We need the rib that carries one end of a rocker's pivot under the deck of a circuit breaker. Two stand 56 mm apart, inner face to inner face, under each pole; 3000 a year.

Measure y from the pole's axis and depth from the deck's underside. The 20 mm pivot pin is at y 140, 38 deep, and loads each rib with 2.8 kN downward. The deck's end flanges have their inner faces at y −126 and 476, with 4 mm bend radii. The truck's top is 82 deep.

Two things must be reached from the side. At y 0 there is a 16 mm pin, 50.5 deep when open, with a 24 mm lock nut above it, 12.5 to 20.5 deep. At y 222 a 12 mm pin moves between 31 and 45 deep. The two pivot bores of a pair must line up. Indoor use, painted with the case.

The load is modest: 2800 N on a 20 mm pin in 6 mm plate is 23 MPa of bearing pressure. So I take 6 mm S235, laser-cut and welded to the deck, where it also stiffens the deck as a rib.

The rib is 78 mm deep, which leaves 4 mm over the truck. It runs from y −120 to 476. The front top corner is cut off by 6 mm to clear the flange's bend, and the rear end slopes up.

Welding would pull finished bores out of line. The pivot hole is therefore cut at 16 mm, then bored and reamed to 20 after welding, through both ribs of a pair.

A 64 x 52 mm window at y 0 reaches from 12 to 64 mm deep, so it takes in both the pin and the lock nut and gives a spanner room to swing. A 25 x 40 mm window at y 222 lets the 12 mm pin in and clears its whole movement.

The model, in FreeCAD:

```python
"""Cheek. A rib under the deck; each pair carries a rocker.

y counts from the pole's axis. z runs upward, and the deck's underside is at z = 228, so a depth is 228 - z.
"""

import math
import FreeCAD as App
import Part
from FreeCAD import Vector


def polar(centre, radius, angle):
    return centre[0] + radius * math.cos(math.radians(angle)), centre[1] + radius * math.sin(math.radians(angle))


CASE_T = 4
BACK_Y, CASE_Y = -130, 488
PAN_Z = 146
DECK_Z = 232
DECK_Y = CASE_Y - 2 * CASE_T
CHEEK_T = 6
CHEEK_WINDOW_W = 64
CHEEK_WINDOW_H = 52
GAP, WIPE = 20, 5
STROKE = GAP + WIPE
ROCKER_AT = (140, 190)
FULCRUM_D = 20
ROCKER_ARM = 140
SPRING_ARM = 82
ROCKER_TILT = math.degrees(math.atan(STROKE / 2 / ROCKER_ARM))
SPRING_PIN_AT = polar(ROCKER_AT, SPRING_ARM, ROCKER_TILT)
X = Vector(1, 0, 0)


def oblong(centre, width, height, radius):
    """A block through the cheek, centred at (y, z), with its edges along x rounded."""
    corner = Vector(-CHEEK_T, centre[0] - width / 2, centre[1] - height / 2)
    block = Part.makeBox(2 * CHEEK_T, width, height, corner)
    return block.makeFillet(radius, [e for e in block.Edges if e.BoundBox.XLength > CHEEK_T])


top, foot, front = DECK_Z - CASE_T, PAN_Z + CASE_T, DECK_Y - CASE_T
corners = [(BACK_Y + 10, top - 14), (-60, foot), (front, foot), (front, top - 6), (front - 6, top), (BACK_Y + 10, top)]
profile = Part.makePolygon([Vector(-CHEEK_T / 2, y, z) for y, z in corners + corners[:1]])
cheek = Part.Face(profile).extrude(X * CHEEK_T)

cheek = cheek.cut(Part.makeCylinder(FULCRUM_D / 2, 2 * CHEEK_T, Vector(-CHEEK_T, *ROCKER_AT), X))
cheek = cheek.cut(oblong((SPRING_PIN_AT[0], ROCKER_AT[1]), 25, 40, 12))  # the hook pin goes in here
cheek = cheek.cut(oblong((0, ROCKER_AT[1]), CHEEK_WINDOW_W, CHEEK_WINDOW_H, 6))  # for the rod end's pin, and a spanner on its lock nut

result = cheek
Part.show(result)
```
